A harness 13 mm thick, with plugs up to 14.3 × 5.6 mm that are fed through singly, rises through the hollow reducer at the base of a robot arm, and this part keeps it off the reducer's input shaft, which spins at 5000 rpm. Downward from the underside of the reducer's output hub, that shaft has a bore of 21.5 mm from 1 to 44 mm, and a fixed plate has a 25 mm hole from 47 to 50 mm, open to the plate's edge through a slot 12 mm wide; the hub itself has a 20.04 mm bore 3 mm long, which then opens upward in a cone to 32 mm over 4 mm. The part turns with the hub by 170° each way, carries only the harness's rubbing, and is needed 800 times a year.

There are 21.5 mm inside the spinning shaft and a harness to get through. A tube of 20 mm outside and 18 mm inside leaves 0.75 mm to the shaft all round, and the largest plug, 15.4 mm over its corners, still passes.

The top flares to 26 mm and rests in the hub's cone, so the tube hangs there even before the adhesive in the 3 mm bore has set. The same flare is the way out for the wires, which bend there each time the arm turns. Its two cones alone would leave an edge of 32° where they meet and one of 49° at the rim, and chafe the harness, so I round both to a 2 mm radius. The lower end reaches 49 mm below the hub, past the shaft's end and into the plate's hole, so the harness can't touch the shaft from below. A single loose wire still could, through the plate's slot or the 2.5 mm round the tube, so the harness stays braided there.

Nylon is kind to cable jackets and wears well. I turn it from rod, since a bought tube would still need its flare.

The part in CadQuery (millimetres):

```python
"""J1 cable tube. z = 0 is its lower end, 49 mm below the underside of the reducer's output hub; z points up."""

import cadquery as cq

J1_TUBE = (20, 1, 52)
MOUTH_R = 2  # on the flare's two inner edges, where the harness bends


def flared_tube(d, wall, length):
    """A tube that hangs by its bell mouth."""
    r, bore = d / 2, d / 2 - wall
    outside = [(r - 0.3, 0), (r, 0.3), (r, length), (r + 3, length + 2), (r + 3, length + 3), (r + 2.7, length + 3.3)]
    mouth = [(bore + 0.5, length + 1), (bore + 2.5, length + 3.3)]
    inside = [(bore + 0.3, 0), (bore, 0.6), (bore, length - 2), *mouth]
    lower, upper = (cq.selectors.NearestToPointSelector((x, z, 0)) for x, z in mouth)
    section = (
        cq.Sketch()
        .polygon([*outside, *reversed(inside), outside[0]])
        .vertices(lower + upper)
        .fillet(MOUTH_R)
        .reset()
    )
    return cq.Workplane("XZ").placeSketch(section).revolve(360, (0, 0, 0), (0, 1, 0))


result = flared_tube(*J1_TUBE)
```
